When a stone knocks the mower's front wheel, the steering pinion has to slip before its worm gearbox breaks. Please design the piece between motor shaft and pinion.

Zero is the pinion's underside, with heights upward. The motor shaft is 6 mm across, with a flat 2.5 mm from its axis, and ends at 14.5 mm. The pinion is 9 mm wide with a 12 mm bore, chamfered 0.5 mm at its upper end. A corrugated tolerance ring, 6 mm wide, works between that bore and a 10.5 mm seat, and slips at 2 N m.

The pinion must stay centred while it slips and must not wander along the axis. A fixed plate lies 4.5 mm below zero. The space above is free for 30 mm. It runs dry, inside a sealed housing. One per mower, 1,500 a year.

The pinion must turn on this hub only when the ring slips, and must run true at all other times. I turn the hub from stainless bar, with the outside, grooves and reamed 6.02 mm bore cut in one chucking so that they share an axis.

The pinion runs on an 11.94 mm land, with 0.06 mm of play. The ring sits in a groove 6.2 mm wide and 10.5 mm across, centred in the pinion's width. That leaves 1.4 mm of land on each side, and 2.2 mm of wall under the ring. The bore's chamfer takes 0.5 mm of the upper land, so the pinion is guided over 1.4 mm below the ring and 0.9 mm above it.

The groove runs from 1.4 to 7.6 mm and gives the ring 0.2 mm of side play. A groove no wider than the ring would leave it none, and the ring might jam or not go in.

A 15 mm collar stops the pinion above and a circlip stops it below. The hub ends at -2.5 mm, 2 mm clear of the plate. The collar is 8 mm long, which gives room for an M4 set screw at 12.5 mm. There the screw still meets the motor shaft's flat.

The model, in CadQuery:

```python
"""Clutch hub. A knock on the fork turns the pinion on it, and spares the teeth and the worm; the home sensor then finds the angle again."""

import cadquery as cq

GEAR_W = 8
PINION_W, PINION_HUB_D, PINION_HUB_L = GEAR_W + 1, 15, 8
CLUTCH_D, CLUTCH_PLAY, CLUTCH_RING, CLUTCH_END = 12, 0.06, (10.5, 6.2), 2.5  # a tolerance ring, 6 wide, in a groove (diameter, width) with 0.2 of side play lets the pinion slip at 2 N m
CIRCLIP = {12: (11.5, 1), 15: (14.3, 1), 25: (23.9, 1.2)}  # DIN 471: groove, thickness
WORM_SHAFT_D = 6


def grooved(d, clip_z, r):
    """The corners of a circlip's groove in a shank of radius r; the clip lies on clip_z."""
    groove_d, width = CIRCLIP[d]
    return [(r, clip_z), (groove_d / 2, clip_z), (groove_d / 2, clip_z + width + 0.1), (r, clip_z + width + 0.1)]


PINION_SCREW_Z, CLUTCH_R = PINION_W + PINION_HUB_L / 2 - 0.5, (CLUTCH_D - CLUTCH_PLAY) / 2
CLUTCH_RING_Z, CLUTCH_CLIP_Z = (PINION_W - CLUTCH_RING[1]) / 2, -CIRCLIP[CLUTCH_D][1] - 0.1
CLUTCH_PROFILE = [  # radius, z from the pinion's underside
    (CLUTCH_R - 0.3, -CLUTCH_END), (CLUTCH_R, 0.3 - CLUTCH_END), *grooved(CLUTCH_D, CLUTCH_CLIP_Z, CLUTCH_R),
    (CLUTCH_R, CLUTCH_RING_Z), (CLUTCH_RING[0] / 2, CLUTCH_RING_Z), (CLUTCH_RING[0] / 2, PINION_W - CLUTCH_RING_Z), (CLUTCH_R, PINION_W - CLUTCH_RING_Z),
    (CLUTCH_R, PINION_W), (PINION_HUB_D / 2, PINION_W), (PINION_HUB_D / 2, PINION_W + PINION_HUB_L),
]

r = WORM_SHAFT_D / 2 + 0.01
hub = (
    cq.Workplane("XZ")
    .polyline([(r, -CLUTCH_END), *CLUTCH_PROFILE, (r, PINION_W + PINION_HUB_L)])
    .close()
    .revolve(360, (0, 0, 0), (0, 1, 0))
)
screw_hole = cq.Workplane("YZ", origin=(0, 0, PINION_SCREW_Z)).circle(4 / 2).extrude(PINION_HUB_D)

result = hub.cut(screw_hole)
```
